- A coloured plate on the back of a toy finger's middle segment. It covers the joint and the front end of the elastic behind it.
- Datum: midway between two upright tabs, on the plate's underside; x to the fingertip.
- Tabs: 6 mm long, 2 mm thick, centred at y = ±5.75, with necks starting 2 mm up. An elastic band round both tabs lies in the necks and holds the plate down.
- The cheeks that carry the tabs support the plate from x = −8 to 8 and drop 2.5 mm below it further on.
- A 2 mm upright sheet on the centre line touches the underside from x = −8 to −3 and from 16.5 to 22.5.
- The finger is 17.5 mm wide here. The next finger's centre line is 30 mm away.
- Other plates lie behind x = −11 and ahead of x = 38.
- Only handling loads; 20,000 a year.

This is a plate to look at, so it takes its colour from the sheet: red acrylic, 2 mm thick to reach the necks of the tabs, laser-cut with no later finishing.

Two slots of 6.2 × 2.2 mm drop over the tabs. Around them the plate is 18.6 mm wide, half a millimetre more than the finger on each side, so it hides the edges below. The corners there have 2 mm radii for children's hands.

Forward of the cheeks' support the plate narrows to about 11 mm, then widens to 16 mm and tapers to a rounded point at x = 27.5. That front part would hang free over the dropped cheeks, but the upright sheet bears under it from 16.5 to 22.5 mm. A thumb pressing on the point therefore doesn't load the waist as a long cantilever. The outline is symmetrical, so either face can go up.

The model, in CadQuery:

```python
"""Red cap."""

import cadquery as cq

PLY = 2
ACRYLIC = 2
PLAY = 0.2  # slot over tab
CHANNEL = 9.5  # between the cheeks
CHEEK_Y = (CHANNEL + PLY) / 2
BACK_TAB = 6
RED_CAP_HALF = [(-8, 9.3, 2), (7.5, 9.3, 2), (7.5, 6), (17, 5.6), (17, 8, 0.5), (25, 4.5, 3), (27.5, 1.8, 2)]


def both_sides(half):
    return [*half, *((x, -y, *r) for x, y, *r in reversed(half))]


points = both_sides(RED_CAP_HALF)

cap = (
    cq.Workplane("XY")
    .polyline([p[:2] for p in points])
    .close()
    .pushPoints([(0, -CHEEK_Y), (0, CHEEK_Y)])
    .rect(BACK_TAB + PLAY, PLY + PLAY)
    .extrude(ACRYLIC)
)

# round the corners that carry a radius
for x, y, *r in points:
    if r:
        corner = cq.selectors.NearestToPointSelector((x, y, ACRYLIC / 2))
        cap = cap.edges("|Z").edges(corner).fillet(r[0])

result = cap
```
